Needed: the hub under each wide tyre of a pipe crawler, 600 a year. It works in wet grit and sewage and comes off for service.

Distances run outward from the face of the spacer that carries it.

- Spacer: a 36 mm face at 0 and a 19.96 mm spigot 12 mm long. A 4 mm key, 8 mm long, is centred at 6 mm and stands 2 mm proud.
- An M5 thread lies on the axis in the axle behind, reached through the spigot.
- Tyre: rubber, bonded on, 100 mm inside, from 15 to 80 mm.
- Load: the crawler's whole weight, 147 N, on the tread at 61 mm; torque up to 4.4 N m.
- No play may develop on the spigot.
- The crawler has a weight limit, so spare mass is unwelcome.

The tyre needs a 100 mm drum 65 mm long, but not a solid one. I turn a cup: a 4 mm web at the inboard end and a 2.5 mm rim open to the outside. Hollowing it saves π × 47.5² × 61 mm³ of aluminium, about 1.2 kg a wheel.

A 48 mm boss takes the spigot in a 20 mm bore, 12.5 mm deep so that the face seats first. The load tilts the hub with 147 N × 61 mm = 9 N m. Over the 18 mm radius of the spacer's face that asks for 500 N of clamping, which one M5 screw through the centre gives easily.

Two M5 set screws at right angles, one onto the key and one onto the spigot, take up the play that reversing would otherwise hammer wider. Anodised 6061 turns well, and the tyre is moulded straight onto the rim.

The model, in FreeCAD:

```python
"""Wheel hub. z runs outward along the axle, and the spacer's face, the brief's 0, is at z = 66."""

from math import hypot
import FreeCAD as App
import Part
from FreeCAD import Vector

LEFT = Vector(1, 0, 0)
UP = Vector(0, 0, 1)


def contour(*corners):
    """The (r, z) outline of a turned piece; a third number chamfers that corner."""
    points = []
    for k, (r, z, *edge) in enumerate(corners):
        for other in (corners[k - 1], corners[(k + 1) % len(corners)]) if edge else ():
            share = edge[0] / hypot(other[0] - r, other[1] - z)
            points.append((r + (other[0] - r) * share, z + (other[1] - z) * share))
        if not edge:
            points.append((r, z))
    return points


KEY_W, KEY_SUNK = 4, 2  # 4 mm parallel keys, half sunk
HUB_KEY = (72, 8)
HUB_X = 66
HUB_BOSS_R = 24
HUB_WEB = 84
RIM_R = 50
HUB_SCREWS = (0, 90)  # angles about the axle
TYRE_X = 81
TYRE_END = 146
HUB = contour((10, HUB_X, 0.5), (HUB_BOSS_R, HUB_X, 2), (HUB_BOSS_R, TYRE_X), (RIM_R, TYRE_X), (RIM_R, TYRE_END), (RIM_R - 2.5, TYRE_END, 1),
              (RIM_R - 2.5, HUB_WEB + 1), (16, HUB_WEB + 1), (16, HUB_WEB), (2.75, HUB_WEB), (2.75, HUB_X + 12.5), (10, HUB_X + 12.5))


def bore(angle, d, depth, above=1):
    """A radial hole, sunk to the given depth from the boss's surface."""
    start = Vector(HUB_BOSS_R - depth, 0, HUB_KEY[0])
    hole = Part.makeCylinder(d / 2, depth + above, start, LEFT)
    return hole.rotated(Vector(0, 0, 0), UP, angle)


def turn(outline):
    points = [Vector(r, 0, z) for r, z in outline]
    half = Part.Face(Part.makePolygon(points + points[:1]))
    return half.revolve(Vector(0, 0, 0), UP, 360)


def blind_keyway(radius, start, end):
    """Milled along a blind bore, so its back is round."""
    x = radius + KEY_W - KEY_SUNK
    y = KEY_W / 2
    a, b = Vector(0, -y, start), Vector(x, -y, start)
    c, d = Vector(x, y, start), Vector(0, y, start)
    outline = Part.Wire([
        Part.LineSegment(a, b).toShape(),
        Part.Arc(b, Vector(x + y, 0, start), c).toShape(),
        Part.LineSegment(c, d).toShape(),
        Part.LineSegment(d, a).toShape(),
    ])
    return Part.Face(outline).extrude(UP * (end - start))


hub = turn(HUB)
hub = hub.cut(blind_keyway(10, HUB_X, HUB_X + 11))
for angle in HUB_SCREWS:
    hub = hub.cut(bore(angle, 5, HUB_BOSS_R - 9))

result = hub.removeSplitter()
Part.show(result)
```
